An FPV camera of 3 g hangs between two of these side supports at the nose of a small quadcopter. Each stands on a round aluminium post, 3.5 mm across, between two plates with 14.9 mm of room. Taking the post's axis and the bottom of that room as datum, the camera's pivot is 13.1 mm forward and 7.4 mm up, and the camera's flat side lies 1 mm inboard of the post's axis. An M2 x 4 screw goes through the support into a thread 2.8 mm deep in the camera, and is both pivot and clamp. Propeller tips pass 4.1 mm from the post's axis. A crash may push the camera sideways with 3 N, and there must be no play that shakes the picture. We make 24,000 a year.

At 24,000 a year a mould pays, and PA6 bends in a crash where a harder plastic would crack.

The wall is 2 mm thick and centred on the post, so its inner face meets the camera. The screw then has 2 mm left for the camera's thread. A three-cornered window saves weight. Beside it, 3 N on a 9.5 mm lever gives 28.5 / (7.9 x 2² / 6) = 5.4 MPa, which nylon bears easily.

A sleeve 5.5 mm across goes over the post and leaves 4.1 - 2.75 = 1.35 mm to the propeller. Its bore has 0.6 degrees of draft for the mould's slide, which alone would leave it loose. Three straight ribs therefore close it to 3.4 mm and crush on the 3.5 mm post. A 1.5 mm lead-in starts them. The sleeve is 14.9 mm high, so the plates hold it at both ends.

The model, in build123d:

```python
"""Cheek. A side wall of the camera bay, with a sleeve that is pressed over the post."""

import functools
import math
from build123d import *

M2_CLEAR = 2.2
BUTTON_H = 1.3
PLATE_T = 2.0
POST_D = 3.5
POST_H = 15.0
FILM_T = 0.1
BELLY = BUTTON_H  # the craft stands on its screw heads
DECK = BELLY + PLATE_T
FRONT_POST = (8.0, -28.7)
PIVOT_Y = -41.8
PIVOT_Z = DECK + POST_H / 2
CHEEK_T, CHEEK_H, SLEEVE_D, SLEEVE_BORE, SLEEVE_BLEND, DRAFT = 2.0, POST_H - FILM_T, 5.5, POST_D + 0.2, 1.2, 0.6
CHEEK_EDGE = [(0, 0, 0), (-16.2, 0, 0.8), (-16.6, 8.5, 2), (-14, 11.2, 2), (-11.5, 11.4, 2), (-7.3, CHEEK_H, 2), (0, CHEEK_H, 0)]  # y from the post's axis, z from the bottom of the room, which is a film's thickness above the post's foot
CHEEK_WINDOW = [(-10.4, 4.2, 0.7), (-3.6, 4.2, 0.7), (-3.6, 11.2, 0.7)]
CHEEK_MARK_Y, CHEEK_MARK = -12.5, (0.3, 0.8, 3.6)  # a groove in each face, under the pivot: depth, width, height
RIBS, RIB_D, RIB_BORE, RIB_LEAD = 3, 1.0, POST_D - 0.1, 1.5  # crush ribs that grip the post
ON_BASE = (Align.CENTER, Align.CENTER, Align.MIN)


def rounded(corners):
    """A face through corners (x, y, radius)."""
    with BuildSketch() as sketch:
        with BuildLine():
            Polyline([c[:2] for c in corners], close=True)
        make_face()
        for x, y, radius in corners:
            if radius:
                fillet(sketch.vertices().sort_by_distance((x, y, 0))[0], radius)
    face = sketch.face()
    return face if face.normal_at().Z > 0 else -face


@functools.cache
def sleeve_bore():
    """A drafted bore, less three straight ribs with a lead-in at the foot."""
    mouth = SLEEVE_BORE / 2 + CHEEK_H * math.tan(math.radians(DRAFT))
    with BuildPart() as bore:
        Cone(mouth, SLEEVE_BORE / 2, CHEEK_H, align=ON_BASE)
        with PolarLocations((RIB_BORE + RIB_D) / 2, RIBS, start_angle=-90):
            Cylinder(RIB_D / 2, CHEEK_H, align=ON_BASE, mode=Mode.SUBTRACT)
        Cone(mouth - 0.05, RIB_BORE / 2 - 0.05, RIB_LEAD, align=ON_BASE)
    return bore.part


with BuildPart() as cheek:
    with BuildSketch(Plane.YZ):
        add(rounded(CHEEK_EDGE))
        add(rounded(CHEEK_WINDOW), mode=Mode.SUBTRACT)
        with Locations((PIVOT_Y - FRONT_POST[1], PIVOT_Z - DECK - FILM_T)):
            Circle(M2_CLEAR / 2, mode=Mode.SUBTRACT)
    extrude(amount=CHEEK_T / 2, both=True)
    Cylinder(SLEEVE_D / 2, CHEEK_H, align=ON_BASE)
    fillet([e for e in cheek.edges(Select.NEW).filter_by(Axis.Z) if e.center().Y < 0], SLEEVE_BLEND)
    with Locations((0, CHEEK_MARK_Y)), GridLocations(CHEEK_T - CHEEK_MARK[0], 0, 2, 1):
        Box(*CHEEK_MARK, align=ON_BASE, mode=Mode.SUBTRACT)
    add(sleeve_bore(), mode=Mode.SUBTRACT)

result = cheek.part
```
